This shaft carries a small propeller in chlorinated or salted pool water at 770 rpm, and 24 mN·m when the blades jam. From its fore end, a gear with a 3.94 mm D-shaped bore is pressed on at 0.9 to 4.8 mm, plastic bushes of 4.24 mm bore at 12 to 17 and 46 to 51 mm (the first with a 1 mm flange ahead of it), and two 4 mm lip seals at 52 to 56 mm, which are slid on from aft; a propeller with a 3.08 mm D-shaped bore is clamped between two M3 washers, the first at 70 mm, by an M3 lock nut that ends at 82 mm. A retaining clip ahead of the fore bush must stop the shaft from pulling out aft, and 40,000 shafts are needed a year.

316 stainless resists chlorides, and the bar is turned at both ends, milled for its flats and then ground, since the seals run on its surface. It is 83 mm long and 4 mm across up to a shoulder at 70 mm, where it drops to 3 mm with an M3 thread on the last 6.5 mm. The shoulder gives the nut something to clamp the propeller against.

Flats 0.5 mm deep drive the gear and the propeller, so neither relies on friction. A jam gives 16 x 24 / (π x 2.4³) = 9 MPa in the thin end, which is little.

The seals have to pass over thread and flat. At 3 mm these stay clear of the lips, and a slim cone, 0.2 mm deep over 0.7 mm, leads the lips up onto the full diameter. A groove 3.2 mm across, just ahead of the fore bush's flange, takes a standard E-clip.

CAD program (build123d, mm):

```python
"""Propeller shaft, along z: its fore end lies at z = 4, and aft is +z."""

from build123d import *

SHAFT_D, SHAFT_Z, SHOULDER_Z, LEAD_IN, FLAT = 4, (4, 87), 74, (0.2, 0.7), 0.5  # the seals pass over thread and flat without touching
THREAD_D = 3
CLIP_Z, CLIP_T, CLIP_GROOVE = 14.3, 0.6, 3.2  # DIN 6799
SLOW_MESH = (4.5, 9.3)
BLADE_Z = 76


def block(x0, x1, y0, y1, z0, z1):
    return Solid.make_box(abs(x1 - x0), abs(y1 - y0), abs(z1 - z0), Plane((min(x0, x1), min(y0, y1), min(z0, z1))))


def shaft_flats():
    return [(SHAFT_Z[0], SLOW_MESH[1] - 0.5), (BLADE_Z - 0.5, SHAFT_Z[1])]


(z0, z1), r, t, groove = SHAFT_Z, SHAFT_D / 2, THREAD_D / 2, (CLIP_Z - 0.05, CLIP_Z + CLIP_T + 0.05)
with BuildPart() as part:
    with BuildSketch(Plane.XZ):
        Polygon((0, z0), (r - 0.3, z0), (r, z0 + 0.3), (r, groove[0]), (CLIP_GROOVE / 2, groove[0]), (CLIP_GROOVE / 2, groove[1]), (r, groove[1]),
                (r, SHOULDER_Z - LEAD_IN[1]), (r - LEAD_IN[0], SHOULDER_Z), (t, SHOULDER_Z), (t, z1 - 0.4), (t - 0.4, z1), (0, z1), align=None)
    revolve(axis=Axis.Z)
    add([block(-r, r, radius - FLAT, r + 1, a, b) for radius, (a, b) in zip((r, t), shaft_flats())], mode=Mode.SUBTRACT)

result = part.part
```
